Robot joints end their travel on steel stops that fold in a crash. This part covers the face of such a stop, or of the plate that meets it, so that an arm driven gently against it during teaching leaves no mark and does no harm. It has to take about 8 J at a touch. In a real crash it may be crushed, but must not keep the steel from meeting. It goes on two kinds of flat face, 64 x 26 mm and 56 x 20 mm. Under both lie two M6 countersunk screws, 17 mm to each side of the centre, which a 4 mm hexagon key must still reach. The larger face is the stop's own, and there the screws lie about 60 mm down two 14 mm holes. The smaller is the plate's: a stop with the same large face and holes meets it 5 mm off its long centre line, on 18 mm of its 20 mm width. Oil mist and wood dust are about. Each robot has four, so 3,200 are needed a year.

One size can serve both faces if it follows the smaller, so the pad is 56 x 20 mm with R3 corners. NBR stands the oil. I take a hard grade, 90 Shore A, because the pad is small, and rubber that faces a 14 mm hole carries nothing. On the stop's own face 8.0 cm² is left to carry, and on the plate, where the stop sits off centre, 7.2 cm². At 3 mm thick the worse case is 8 J in 2.15 cm³, or 3.7 J/cm³, which a touch test must confirm.

Three millimetres is enough for a touch, and in a crash the rubber is flattened at once and the steel takes over. Two 6 mm holes at ±17 let the key through, so the stop can be unscrewed with the rubber in place. They are smaller than the screw heads, so little area is lost.

A flat shape with two holes needs no mould. A steel-rule die cuts it from sheet in one stroke, and it is glued on.

The part in CadQuery (millimetres):

```python
"""Stop buffer."""

import cadquery as cq

STOP_PITCH = 34
STOP_PAD_SIZE = (56, 20)
STOP_PAD_BUFFER = 3  # the J3 stops strike these plates; hard rubber on them and on the J2 caps takes a touch at teaching speed
STOP_PAD_KEY_HOLE = 6

STOP_SCREWS = [(-STOP_PITCH / 2, 0), (STOP_PITCH / 2, 0)]

buffer = (
    cq.Workplane("XY")
    .box(*STOP_PAD_SIZE, STOP_PAD_BUFFER, centered=(True, True, False))
    .edges("|Z")
    .fillet(3)
    .cut(
        cq.Workplane("XY")
        .pushPoints(STOP_SCREWS)
        .circle(STOP_PAD_KEY_HOLE / 2)
        .extrude(STOP_PAD_BUFFER)
    )
)

result = buffer
```
